The back wall of a small drawer runs in a bay 188 mm wide and 53 mm high, and it also keeps the drawer from falling when it is pulled out: the drawer then tips, and this wall's top edge presses up against the bay's ceiling with about 5 N. It joins two 6 mm side walls, 52 mm high, whose outer faces are 187 mm apart and whose ends stop 3 mm short of the drawer's rear face, and it holds a 3 mm bottom, 180 mm wide, whose underside is 4 mm above the lower edge and whose rear edge lies 3.5 mm from the rear face. The drawer holds 0.5 kg and slides on its lower edges in a dry room; 20,000 a year.

This wall is a joint, a runner and a hold-down at once, so its height matters most. At 52 mm it leaves 1 mm in the bay. More room would let the drawer droop further before the top edge meets the ceiling.

It is 6 mm MDF, 187 mm long. Each end has a rebate 6 mm wide and 3 mm deep, which takes a side wall and gives the glue two faces. A groove 3.3 mm high and 3 mm deep starts 4 mm above the lower edge and holds the bottom. It can be routed straight through, because the end rebates are just as deep and the side walls cover it.

All these cuts are made from the inner face. The outer edges are broken by 0.5 mm. The wall is painted with the rest of the drawer and then waxed, which lets it slide. Paint 0.1 mm thick on the drawer and the bay takes at most 4 × 0.1 = 0.4 mm of the 1 mm clearance.

CAD program (CadQuery, mm):

```python
"""Drawer back, lying on its outer (rear) face: that face is z = 0, the lower edge is y = 0."""

import cadquery as cq

WIDTH = 200
WALL, PANEL = 6, 3  # stock MDF sheets
CUT = WALL / 2  # depth of grooves and rebates
FIT = 0.3  # room for glue
GROOVE = PANEL + FIT
EASE = 0.5  # edges of the show faces, broken by sanding before paint
IN_W = WIDTH - 2 * WALL
BAY_H = 56
PLAY = 1  # running clearance in width and in height
TRAY_W, TRAY_H = IN_W - PLAY, BAY_H - PLAY - PANEL
TRAY_LIP = 4  # under the bottom's groove
HOUSING_X = (TRAY_W - WALL) / 2
ON_EDGE = (True, False, False)

board = (
    cq.Workplane("XY")
    .box(TRAY_W, TRAY_H, WALL, centered=ON_EDGE)
    .faces("<Z")
    .edges()
    .chamfer(EASE)
)

groove = cq.Workplane("XY", origin=(0, TRAY_LIP, WALL - CUT)).box(
    WIDTH, GROOVE, CUT, centered=ON_EDGE
)

# rebates for the sides
rebates = (
    cq.Workplane("XY", origin=(0, 0, WALL - CUT))
    .pushPoints([(-HOUSING_X, 0), (HOUSING_X, 0)])
    .box(WALL, TRAY_H, CUT, centered=ON_EDGE)
)

result = board.cut(groove).cut(rebates)
```
